- Job: closes the front of a toy mixing desk. Coloured lamps shine through it, and the circuit board behind should stay hidden when they are off. It also carries a raised music decoration.
- Datum: floor z 0, desk centre x 0, front toward -y.
- Opening: in a 1.8 mm ABS wall, 58.4 mm wide at z 69 and 26.4 mm at z 13, with 2.2 mm bottom corners, measured at y -46. Its sides close in by 0.7 degrees toward the front. It is open at the top.
- Outer face of the wall at the centre: y -53 at z 13, -58.5 at z 30, -65 at z 45, -68.5 at z 69.
- Above: a lid with a 1.8 mm skirt stands on the desk's rim at z 69.
- Below: behind the wall, the top of the desk's floor is at z 10.8.
- Use: pushed by children, dropped, shipped by parcel.
- Quantity: 200,000 a year.

The pane must pass light yet hide a board, so I mould it in smoked transparent ABS (MABS), since ordinary ABS is opaque. It also cements well to the ABS desk. It is 1.8 mm thick, follows the curve of the desk's front and stands 0.3 mm proud.

A flange reaches 2 mm past the opening behind the wall, so the window cannot come out forwards. It leaves 0.2 mm for cement. At the top the flange rises behind the lid's skirt, which traps the one edge that the opening leaves free. Three 1.1 mm gussets stiffen that edge.

The sides carry the opening's 0.7 degree draft, so the pane leaves the mould straight to the front. It is 0.15 mm smaller than the opening at each side and at the foot. Without that gap, a pane 0.1 mm wider than its opening would ride up the sloping sides by 0.05 / (16 / 56) = 0.18 mm and lift the lid, which clears it by less than 0.1 mm. At the foot the flange reaches only 1.85 mm past the opening, and so clears the desk's floor by about 0.2 mm; at 2 mm it would clear it by only about 0.05 mm and could hold the pane up. Two stars, two notes and a clef are raised 0.45 mm in the same shot, so no decoration can peel off.

CAD program (FreeCAD, mm):

```python
"""Window."""

import math

import FreeCAD as App
import Part
from FreeCAD import Vector

WALL = 1.8
SEAM_Z = 9
CAP_Z = 69
DESK = {
    SEAM_Z: [(0, -52.5), (7, -52.5), (13, -52), (17, -51), (29, -49), (33.5, -45.5), (35.5, -40.5), (36, -35), (35.5, -29), (34, -24), (30.5, -20), (23, -17), (12, -16), (0, -16)],
    20: [(0, -55), (8, -55), (15.5, -54.5), (20, -51.2), (29, -49.5), (34, -46), (36, -41), (36.5, -35), (36, -29), (34.5, -23.5), (31, -19.5), (23, -16.5), (12, -15.5), (0, -15.5)],
    30: [(0, -58.5), (9, -58.5), (18, -57.5), (23.5, -51.8), (29.5, -50.5), (35, -46.5), (37, -41), (37.5, -35), (37, -29), (35, -23), (31.5, -19), (23, -16), (12, -15), (0, -15)],
    40: [(0, -62.5), (10, -62.5), (21, -61.5), (27, -53.8), (31.5, -52.5), (37, -48.5), (38.5, -42.5), (39, -36), (38.5, -29), (36.5, -23), (32.5, -18), (24, -14.5), (12, -14), (0, -14)],
    45: [(0, -65), (11, -64.5), (22.5, -63.5), (29.5, -58.5), (35, -55.5), (40, -50.5), (41.5, -44), (41.5, -37), (41, -29), (39, -22.5), (34, -17), (25, -13), (12, -12.5), (0, -12.5)],
    52: [(0, -66.5), (12, -66.5), (24.5, -65), (33.5, -63), (41, -59), (45.5, -53.5), (47, -46), (47, -38.5), (46.5, -29), (44, -21), (38, -14.5), (27, -10), (12, -10), (0, -10)],
    60: [(0, -67.5), (13, -67.5), (26.5, -66), (36, -64.5), (44, -61), (49, -55), (50.5, -47.5), (50.5, -39.5), (51, -29), (48.5, -19), (41.5, -11), (28, -6), (12, -7.5), (0, -8)],
    CAP_Z: [(0, -68.5), (14, -68), (29, -66.5), (38, -65), (46, -62), (51, -56), (52.5, -48), (52, -40), (53, -28), (51, -18), (43, -8), (28, -3), (12, -5.5), (0, -6.5)],
}
DESK_RUN = [0, 10, 22, 30, 39, 46, 53, 60, 68, 77, 86, 98, 112, 124]  # distance along the outline
CREASE_POINT, CREASE_FADE = 3, (40, 52)  # the facet beside the window, and the heights between which it runs out
WINDOW_Z, WINDOW_TOP_X, WINDOW_FOOT_X = 13, 29, 13
WINDOW_PROUD, WINDOW_LAP, RELIEF = 0.3, 2, 0.45
WINDOW_GAP = 0.15  # between the pane and its opening, at each side and at the foot
WINDOW_RIB_PITCH, WINDOW_RIB_Z = 13.5, 64.5
STARS, NOTES, CLEF = [(-12, 58), (10, 40.5)], [(15, 54, 200), (-14, 40, 150)], (1.5, 24)
UP = Vector(0, 0, 1)
ACROSS = Vector(1, 0, 0)


def curve(knots, rows, at):
    """The row at a place between the knots, on curves that never overshoot the rows."""
    steps = [b - a for a, b in zip(knots, knots[1:])]
    rates = [[(v - u) / h for u, v in zip(a, b)] for a, b, h in zip(rows, rows[1:], steps)]
    slopes = [rates[0], *([2 * p * q / (p + q) if p * q > 0 else 0 for p, q in zip(a, b)] for a, b in zip(rates, rates[1:])), rates[-1]]
    k = min(max(sum(knot <= at for knot in knots) - 1, 0), len(steps) - 1)
    t, h = (at - knots[k]) / steps[k], steps[k]
    return [(1 + 2 * t) * (1 - t) ** 2 * a + t * (1 - t) ** 2 * h * p + t * t * (3 - 2 * t) * b + t * t * (t - 1) * h * q for a, b, p, q in zip(rows[k], rows[k + 1], slopes[k], slopes[k + 1])]


def spline(points, ways, runs):
    """The cubic spline that passes the points at the runs, with the ways as its end derivatives."""
    steps = [b - a for a, b in zip(runs, runs[1:])]
    rates = [(b - a) / h for a, b, h in zip(points, points[1:], steps)]
    # solve for the derivatives that keep the curvature continuous
    sums, shares = [ways[0]], [0.0]
    for i in range(1, len(steps)):
        g, h = steps[i - 1], steps[i]
        pivot = 2 * (g + h) - h * shares[-1]
        sums.append(((rates[i - 1] * h + rates[i] * g) * 3 - sums[-1] * h) / pivot)
        shares.append(g / pivot)
    slopes = [ways[1]]
    for total, share in zip(reversed(sums), reversed(shares)):
        slopes = [total - slopes[0] * share, *slopes]
    poles = [points[0]]
    for i, h in enumerate(steps):
        a = points[i] + slopes[i] * (h / 3)
        b = points[i + 1] - slopes[i + 1] * (h / 3)
        before = steps[i - 1] if i else 0
        poles.append(a - (b - a) * (before / h))
    poles += [b, points[-1]]
    bspline = Part.BSplineCurve()
    bspline.buildFromPolesMultsKnots(poles, [4] + [1] * (len(runs) - 2) + [4], [float(u) for u in runs], False, 3)
    return bspline.toShape()


def desk_points(z, inset=0.0):
    """The +x half of the desk's outline at a height, moved into the wall by the inset."""
    row = lambda h: curve(list(DESK), [[v for p in points for v in p] for points in DESK.values()], h)
    spots = lambda h: [Vector(x, y, z) for x, y in zip(row(h)[::2], row(h)[1::2])]
    h = min(z, CAP_Z)
    here, above, below, points = spots(h), spots(h + 1), spots(h - 1), []
    for k, p in enumerate(here):
        along = (here[k + 1] - p).normalize() + (p - here[k - 1]).normalize() if 0 < k < len(here) - 1 else ACROSS * (-1 if k else 1)
        inward = UP.cross(along).normalize()
        points.append(p + inward * (inset * math.hypot(1, (above[k] - below[k]).dot(inward) / 2)))
    return points


def desk_outline(z, inset=0.0):
    points, k, edges = desk_points(z, inset), CREASE_POINT, []
    before, after = [(points[i + 1] - points[i]) / (DESK_RUN[i + 1] - DESK_RUN[i]) for i in (k - 1, k)]
    sharp = curve([0, *CREASE_FADE, 2 * CAP_Z], [[1], [1], [0], [0]], z)[0]
    arrives, leaves = [(before + after + (before - after) * (way * sharp)) / 2 for way in (1, -1)]
    for side in (1, -1):
        mirrored = lambda spots: [Vector(side * p.x, p.y, p.z) for p in spots]
        for part, ways in ((slice(k + 1), [ACROSS, arrives]), (slice(k, None), [leaves, ACROSS * -1])):
            edges.append(spline(mirrored(points[part]), mirrored(ways), DESK_RUN[part]))
    front, back, mirrored_front, mirrored_back = edges
    return Part.Wire([front, back, mirrored_back, mirrored_front])


def desk_form(inset=0.0, low=SEAM_Z, high=CAP_Z):
    return Part.makeLoft([desk_outline(low + (high - low) * k / 18, inset) for k in range(19)], True, False, False, 8)


def window_prism(grow=0.0, top=CAP_Z + 5, lift=0.0):
    """The window's outline, drawn through the desk's front with draft; lift raises its foot alone."""
    grow, top = grow + 0.2, top + 0.2
    foot = WINDOW_Z - grow + lift
    spread = (WINDOW_TOP_X - WINDOW_FOOT_X) / (CAP_Z - WINDOW_Z)
    slant = math.hypot(1, spread)
    half = lambda z: WINDOW_FOOT_X + (z - WINDOW_Z) * spread + grow
    radius = max(2 + grow, 0.8)

    def outline(y, inset):
        r = radius - inset
        center = Vector(half(foot + radius) - radius * slant, y, foot + radius)
        side = Vector(1, 0, -spread).normalize() * r
        down = Vector(0, 0, -r)
        middle = (side + down).normalize() * r
        right = [Vector(half(top - inset) - inset * slant, y, top - inset), center + side, center + middle, center + down]
        left = [Vector(-p.x, p.y, p.z) for p in right]
        return Part.Wire([
            Part.LineSegment(right[0], right[1]).toShape(),
            Part.Arc(right[1], right[2], right[3]).toShape(),
            Part.LineSegment(right[3], left[3]).toShape(),
            Part.Arc(left[3], left[2], left[1]).toShape(),
            Part.LineSegment(left[1], left[0]).toShape(),
            Part.LineSegment(left[0], right[0]).toShape(),
        ])

    return Part.makeLoft([outline(-46, 0), outline(-76, 30 * math.tan(math.radians(0.7)))], True, True)


def window_form(inset):
    return desk_form(inset, SEAM_Z - 1, CAP_Z + 4)


def polygon(points):
    return Part.Face(Part.makePolygon(points + points[:1])).extrude(UP * 25)


def ellipse(major, minor):
    return Part.Face(Part.Wire([Part.Ellipse(Vector(), major, minor).toShape()])).extrude(UP * 25)


# the figures are drawn flat, then stood up against the window
figures = []
for x, z in STARS:
    points = []
    for k in range(10):
        r, angle = 3.6 if k % 2 == 0 else 2, math.radians(90 + 36 * k + 15)
        points.append(Vector(x + r * math.cos(angle), z + r * math.sin(angle), 0))
    figures.append(polygon(points))
for x, z, turn in NOTES:
    stem = polygon([Vector(u, v, 0) for u, v in ((1.4, 0), (2.8, 0), (2.8, 5.5), (5, 4.5), (5.2, 6), (1.4, 8.5))])
    note = ellipse(3, 2.2).fuse(stem)
    figures.append(note.rotated(Vector(), UP, turn - 180).translated(Vector(x, z, 0)))
clef = Part.makeCylinder(4.4, 25).cut(Part.makeCylinder(2.9, 25))
clef = clef.fuse(Part.makeBox(15, 1.3, 25, Vector(-7.5, -0.65, 0))).rotated(Vector(), UP, 90 - 12)
clef = clef.fuse(ellipse(3.8, 2.4).rotated(Vector(), UP, 90 - 25).translated(Vector(2.7, 9, 0)))
clef = clef.cut(ellipse(2.3, 1.1).rotated(Vector(), UP, 90 - 25).translated(Vector(2.7, 9, 0)))
clef = clef.fuse(Part.makeCylinder(1.7, 25, Vector(-2.7, -7, 0)))
figures.append(clef.translated(Vector(CLEF[0], CLEF[1], 0)))

relief = Part.makeCompound(figures).rotated(Vector(), ACROSS, 90).translated(Vector(0, -50, 0))
relief = relief.common(window_form(-WINDOW_PROUD - RELIEF))

# lies behind the desk's wall and the top's skirt
flange = window_prism(WINDOW_LAP, CAP_Z + WINDOW_LAP, WINDOW_GAP)  # its foot stays clear of the desk's floor
flange = flange.common(window_form(WALL + 0.2))

hollow = window_prism(-WALL, CAP_Z - WALL).common(window_form(WALL - WINDOW_PROUD))
# three gussets under the top edge
for k in (-1, 0, 1):
    hollow = hollow.cut(Part.makeBox(1.1, 40, CAP_Z - WINDOW_RIB_Z, Vector(k * WINDOW_RIB_PITCH - 0.55, -80, WINDOW_RIB_Z)))

window = window_prism(-WINDOW_GAP, CAP_Z).common(window_form(-WINDOW_PROUD))
window = window.multiFuse([*relief.Solids, flange])
window = window.cut(hollow)
window = window.cut(window_form(2 * WALL - 0.1))

result = window
Part.show(result)
```
